A battery holder on top of a small quadcopter is fixed by three M2 screws driven from above into a 2 mm laminate plate, and each screw needs a lasting thread there: 30,000 a year. The plate offers a 3.2 mm hole with a recess in its underside, 5 mm across and 0.5 mm deep, and a circuit board hangs just below, so nothing may stand out of either face. The screws pull upward, carry a battery of 0.6 N through constant vibration, and are undone many times by owners who can't reach the underside to hold anything.

Since the screw pulls upward, the nut goes in from below and a flange takes the pull. The flange is 4.8 mm across and 0.5 mm thick, so it fills the recess and ends flush. The whole nut is 2 mm high, the same as the plate, which gives five turns of M2 thread.

The shank is 3.35 mm over its knurl, 0.15 mm tight in the hole. The knurl has to stop the nut turning and keep it from dropping out when no screw is fitted; it needn't carry the screw's pull. A knurl only 0.03 mm tight can't be relied on for that: a hole drilled 0.05 mm large leaves such a nut 0.02 mm loose, free to turn with the screw. At 0.15 mm it still bites by 0.05 mm when the hole is 0.05 mm large and the knurl 0.05 mm small. A 0.15 mm chamfer leads it in.

Brass C360 turns, knurls and taps cleanly from bar, and doesn't rust.

The part in CadQuery (millimetres):

```python
"""Plate nut."""

import cadquery as cq

M2 = 2
PLATE_T = 2
NUT_D = 3.2
NUT_FLANGE_D = 4.8
NUT_FLANGE_T = 0.5
PRESS = 0.15                                     # interference of the plate nuts' knurl; their flanges take the load
CHAMFER = 0.15

flange = cq.Workplane("XY").circle(NUT_FLANGE_D / 2).extrude(NUT_FLANGE_T)

nut = (
    cq.Workplane("XY")
    .circle((NUT_D + PRESS) / 2)
    .extrude(PLATE_T)
    .faces(">Z")
    .edges()
    .chamfer(CHAMFER)
    .union(flange)
    .faces(">Z")
    .workplane()
    .hole(M2)
)

result = nut
```
